- The visible disc that turns with a desktop robot arm. It covers the base bearing and shows the arm's heading. Datum: the arm's vertical axis, heights from the bench, mm.
- Below: a hub ring, 37 to 53.5 across, top at z 51.
- Above: the arm's foot, 45 x 46, underside at z 53. Its M2 screws pass down at (±18.3, ±10).
- Two 2 mm dowels pass from hub to foot at (14.5, 16.5) and (-14.5, -16.5). They carry the torque.
- Around it: a fixed recess 71 across with its floor at z 50.5 and its rim at z 53. The rim has one index mark, at +y.
- Six cables rise through the middle within a radius of 17.
- Turns ±135°; must not scrape.
- 200 a year, dry classroom.

This is a flat disc clamped between two parts, so I cut it from 2 mm sheet by laser. No tool is needed, and the marks are engraved on the same machine. Black acetal cuts cleanly and, unlike acrylic, isn't apt to crack at the screws. A finger can't push the edge against the rim: the dowels let the disc shift by only 0.1 mm, and the gap is 0.5 mm.

At 70 mm across it leaves 0.5 mm all round, and 0.5 mm to the recess floor below. Its top lies flush with the rim, so the marks can be read across the gap.

The dowel holes are 2.2 mm for 2 mm pins. They centre the disc within 0.1 mm but keep it out of the torque path, since the pins go on into the foot. The screw holes are 2.4 mm. A 34 mm bore passes the cables and leaves 2.6 mm of material beside the screws. Of the three engraved marks, the one at +y meets the rim's mark with the arm centred, and those at +x and -x meet it at a quarter turn to either side. There is none at -y: it would need a half turn, but the arm stops at 135°. The holes also let the disc go on a half turn round, so it is fitted with the arm centred and its middle mark at the rim's.

The part in CadQuery (millimetres):

```python
"""Turntable. z = 0 is its underside, 51 mm above the bench."""

import cadquery as cq

M2_HOLE = 2.4
CORNERS = [(1, 1), (-1, 1), (-1, -1), (1, -1)]
TABLE_D = 70
TABLE_T = 2
TABLE_TICK = 3
TABLE_TICK_W = 0.45
TABLE_BORE, TABLE_DOWEL_HOLE = 34, 2.2
TABLE_DOWELS = [(14.5 * s, 16.5 * s) for s in (1, -1)]
FOOT_SCREWS = [(18.3 * a, 10 * b) for a, b in CORNERS]

table = (
    cq.Workplane("XY")
    .circle(TABLE_D / 2)
    .circle(TABLE_BORE / 2)
    .pushPoints(FOOT_SCREWS)
    .circle(M2_HOLE / 2)
    .pushPoints(TABLE_DOWELS)
    .circle(TABLE_DOWEL_HOLE / 2)
    .extrude(TABLE_T)
    .faces(">Z")
    .workplane(origin=(0, 0, TABLE_T))
    .polarArray(TABLE_D / 2, 0, 180, 3)  # marks at +x, +y and -x; the middle one is the zero mark
    .rect(2 * TABLE_TICK, TABLE_TICK_W)
    .cutBlind(-0.3)
)

result = table
```
